- Holds the servo that turns a robot's head, so that it can be lifted out upward once the neck above is off.
- Datum: servo output axis, vertical, and the top face of a 6.35 mm steel beam below.
- Servo: 25 mm wide, y −11 to 34, standing on the part. Underneath it has a 5 mm boss, 3 mm long, on the axis, and four M3 threads at x ±9, y 20 and 28.
- Beam: M4 threads at x ±19, y 0; four 6 mm holes under the servo's threads; four M6 screw heads, 10 mm across, standing on it at ±20/±20.
- The neck's legs stand at y ±39.
- Torque: 2 N m, 4.5 N m at peak.
- The servo must come back in the same direction after service.
- 100 a year.

Nobody can reach under the beam once the robot is built, so the servo is screwed to its own plate first. The plate is then held by two M4 screws that are driven from above, beside the servo. At the 4.5 N m peak each takes 4.5 / 0.038 = 118 N.

The heads of the servo's four M3 screws hang below the plate and drop into the beam's 6 mm holes. That clocks the servo again after service without dowels.

The shape is a T, set by the beam's screw heads. It is 50 mm wide at the axis, where the M4 screws sit, and narrows to 28 mm behind, which passes between two heads with 1 mm on each side. Steel sheet 3.04 mm thick just swallows the servo's 3 mm boss in a 5.5 mm hole. The piece is laser cut, left flat, deburred and zinc plated.

The model, in CadQuery:

```python
"""Yaw servo plate. The yaw servo lifts out on it after two screws from above. The heads of the servo's own screws stand in holes of the beam and clock it."""

import cadquery as cq

SHEET = 3.04
CLEAR = {2.2: 2.6, 2.5: 2.9, 2.9: 3.4, 3: 3.4, 4: 4.5, 5: 5.5, 6: 6.6, 8: 9}


def corners(x, y, about=(0, 0)):
    return [(about[0] + i * x, about[1] + j * y) for j in (-1, 1) for i in (1, -1)]


def pair(x, y=0):
    return [(x, y), (-x, y)]


SERVO = (11, 34, 25, 33)  # from the axis to each end, width, height
SERVO_FACE_HOLES = corners(4, 9, (24, 0))
YAW_PLATE_SCREWS = pair(19)

YAW_SERVO_HOLES = [(y, x) for x, y in SERVO_FACE_HOLES]

plate = (
    cq.Workplane("XY")
    .polyline(
        [
            (-14, SERVO[1]),
            (-14, 8),
            (-25, 8),
            (-25, -SERVO[0]),
            (25, -SERVO[0]),
            (25, 8),
            (14, 8),
            (14, SERVO[1]),
        ]
    )
    .close()
    .extrude(SHEET)
)

plate = (
    plate.edges("|Z")
    .edges(cq.selectors.BoxSelector((-15, 7, -1), (15, 9, SHEET + 1)))
    .fillet(2)
)
plate = plate.edges("|Z and >Y").fillet(3)
plate = plate.edges("|Z and (<X or >X)").fillet(4)

plate = (
    plate.faces(">Z")
    .workplane(origin=(0, 0, SHEET))
    .pushPoints([(0, 0)])
    .hole(CLEAR[5])
    .pushPoints(YAW_SERVO_HOLES)
    .hole(CLEAR[3])
    .pushPoints(YAW_PLATE_SCREWS)
    .hole(CLEAR[4])
)

result = plate
```
